A toy quadcopter holds its height by air pressure, and gusts from its own propellers disturb the sensor. Design the piece that calms the air at the sensor's vent without sealing it. The sensor is 2 x 2.5 mm and stands 0.95 mm above the circuit board, with a 0.3 mm vent in its lid.

Above it, centred, the plastic cover has a square pocket that opens downward: 4.0 mm wide at its mouth, 1.6 mm above the board, and 3.6 mm wide at its ribbed floor, 3.1 mm above the board. The piece is fitted in the pocket first and must stay there while the cover is turned over and lowered. We build 200,000 craft a year, with one piece in each.

Air has to seep through to the vent, so I use open-cell foam without a skin. Adhesive could creep into a 0.3 mm hole, so there is none, and the pocket has to do the holding.

The block is 4 x 4 mm, die-cut, with 0.5 mm corners. It enters at the pocket's mouth and is pinched by about 0.4 mm at the floor, which keeps it in when the cover is turned over.

At 3 mm thick it hangs to 0.1 mm above the board. The sensor's lid then presses 0.85 mm into it, or 28%, so the foam closes round the lid on all sides. It overlaps the sensor by 1 mm on two sides and 0.75 mm on the others, and no gust reaches the vent except through the foam.

The part in FreeCAD (millimetres):

```python
"""Barometer foam. z = 0 is its underside, 0.1 above the circuit board before the sensor presses in."""

import FreeCAD as App
import Part
from FreeCAD import Vector

BARO_FOAM, BARO_FOAM_T = 4, 3  # open cells and no adhesive; it sits in the cover's pocket, and the sensor's lid presses 28 % into it
FOAM_CORNER = 0.5
length = BARO_FOAM
width = BARO_FOAM
thickness = BARO_FOAM_T

foam = Part.makeBox(length, width, thickness, Vector(-length / 2, -width / 2, 0))
upright = [e for e in foam.Edges if abs(e.BoundBox.ZLength - thickness) < 0.01]
result = foam.makeFillet(FOAM_CORNER, upright)
Part.show(result)
```
